At the nose of a quadcopter, a receiver's wire antenna, 1.2 mm thick with a soft jacket, runs straight across the craft, and this part holds its left half. It fits a round post 5.5 mm in diameter over its lowest 5 mm and slimmer above; from the post's foot centre the wire passes 5.6 mm ahead and 4.3 mm up, gripped 3 mm inboard. A 2 mm thick upright plate ends 5 mm behind the post's centre, spanning from the centre to 2 mm inboard, a tilting camera sweeps past 3.5 mm inboard and up to 1.5 mm behind it, and a 2 mm high rim surrounds the front at 4.5 mm radius; 300 a year, with crashes and vibration.

The part has to grip two round things and keep its heading. PA12 printed in powder needs no tool at this volume, but its bores come out too rough to grip evenly, so both are printed small and cut: 5.45 mm for the post and 1.15 mm for the wire, whose soft jacket takes the squeeze. Powder printing strays by some 0.2 mm, so they are drawn at 5.1 and 0.8 mm, which leaves at least 0.15 mm to cut. At 5.4 and 1.1 mm there would be only 0.05 mm to cut, and a bore could come out too wide to be cut or to grip.

Only a short ring grips, 3 mm long as printed and 3.3 mm once cut, centred 2.2 mm above the foot, where the post has its full diameter. The rest of the bore is clear, so the collar pushes on easily.

The collar's radius is 4.3 mm, inside the rim, and the eye reaches forward just above it. At 6.3 mm high the clip is only as tall as the eye needs. Behind, two prongs straddle the upright plate. The slot between them is 2.4 mm wide, which leaves 0.2 mm on each side of the plate, so a crash that overcomes the grip can turn the clip only some 2° either way. A 4.3 mm slot would leave 2.1 mm on the outer side, and let it turn some 20° that way. The inner side is cut back for the camera.

The part in CadQuery (millimetres):

```python
"""Antenna clip. The post's foot centre is at (-13, 57, 11); +y is ahead, +x inboard and +z up."""

import math
import cadquery as cq

ARM_T = 5
DECK_T = 2.5
CAMERA_PLATE_T = 2
ARM_Z = 11
MID_Z = ARM_Z + ARM_T
DECK_Z = MID_Z + DECK_T
SHORT_POST = 20
TOP_Z = DECK_Z + SHORT_POST
LONG_POST = TOP_Z - ARM_Z
POST_D = 5.5
NOSE_POST_X, NOSE_POST_Y = 13, 57
LEAD_IN = 0.3
TAB_X = 12
NOSE_EAR_R = 4.3
CAMERA_PLATE_Y = (33, 52)
FIT = 0.2
GRIP, REAM_STOCK = 0.05, 0.35  # bores that grip are drawn as printed, and then cut this much larger
GRIP_L, GRIP_AT = 3, 2.2  # a reamed ring in each collar grips its standoff, this far from the end
SLEEVE_D = 8.4
CLIP_H = 6.3
EYE_X = 10
EYE_Y = 62.6
EYE_Z = 15.3
EYE_D = 3.8
EYE_W = 3
FORK, FORK_GAP = [(10.5, 52.5, 1), (16.4, 52.3, 1.3)], CAMERA_PLATE_T + 2 * FIT  # two prongs behind each clip straddle the camera plate's edge
CAMERA_W = 19
DIPOLE_D = 1.2


def belt(circles, z):
    """The outline, at height z, of a belt round the circles (x, y, r), which run anticlockwise."""
    headings = [math.atan2(b[1] - a[1], b[0] - a[0]) - math.asin((b[2] - a[2]) / math.dist(a[:2], b[:2])) for a, b in zip(circles, circles[1:] + circles[:1])]
    outline = cq.Workplane("XY", origin=(0, 0, z))
    for k, (x, y, r) in enumerate(circles):
        first = headings[k - 1] - math.pi / 2
        sweep = (headings[k] - headings[k - 1]) % math.tau
        start, middle, end = [(x + r * math.cos(first + part * sweep), y + r * math.sin(first + part * sweep)) for part in (0, 0.5, 1)]
        outline = outline.lineTo(*start) if k else outline.moveTo(*start)
        outline = outline.threePointArc(middle, end)
    return outline.close()


def post_bore(origin):
    """What a collar leaves free for its standoff, round the middle of its gripping ring."""
    clear, grip = POST_D / 2 + FIT, (POST_D - GRIP - REAM_STOCK) / 2
    half = [(grip, GRIP_L / 2), (clear, GRIP_L / 2 + LEAD_IN), (clear, LONG_POST), (0, LONG_POST)]
    profile = [(r, -z) for r, z in reversed(half)] + half
    return cq.Workplane("XZ", origin=origin).polyline(profile).close().revolve(360, (0, 0), (0, 1))


side = -1
height = CLIP_H

right = [*FORK, (NOSE_POST_X, NOSE_POST_Y, NOSE_EAR_R)]
left = [(-x, y, r) for x, y, r in reversed(right)]
clip = belt(left, ARM_Z).extrude(height)

plate_slot = (
    cq.Workplane("XY", origin=(side * (TAB_X + (FORK_GAP - CAMERA_PLATE_T) / 2 - FIT), CAMERA_PLATE_Y[1] + 1 - SLEEVE_D / 2, ARM_Z))
    .rect(FORK_GAP, SLEEVE_D)
    .extrude(height)
    .edges("|Z")
    .fillet(0.6)
)
camera = (  # the camera swings past
    cq.Workplane("XY", origin=(0, NOSE_POST_Y - 1.5 - CAMERA_W / 2, ARM_Z))
    .rect(CAMERA_W + 2 * FIT, CAMERA_W)
    .extrude(height)
)
clip = clip.cut(plate_slot).cut(camera)

eye_l = EYE_Y - NOSE_POST_Y - 1
eye = (
    cq.Workplane("YZ", origin=(side * EYE_X, EYE_Y - eye_l / 2, EYE_Z))
    .slot2D(eye_l + EYE_D, EYE_D)
    .moveTo(eye_l / 2, 0)
    .circle((DIPOLE_D - GRIP - REAM_STOCK) / 2)
    .extrude(EYE_W / 2, both=True)
)
clip = clip.union(eye).cut(post_bore((side * NOSE_POST_X, NOSE_POST_Y, ARM_Z + GRIP_AT)))

result = clip
```
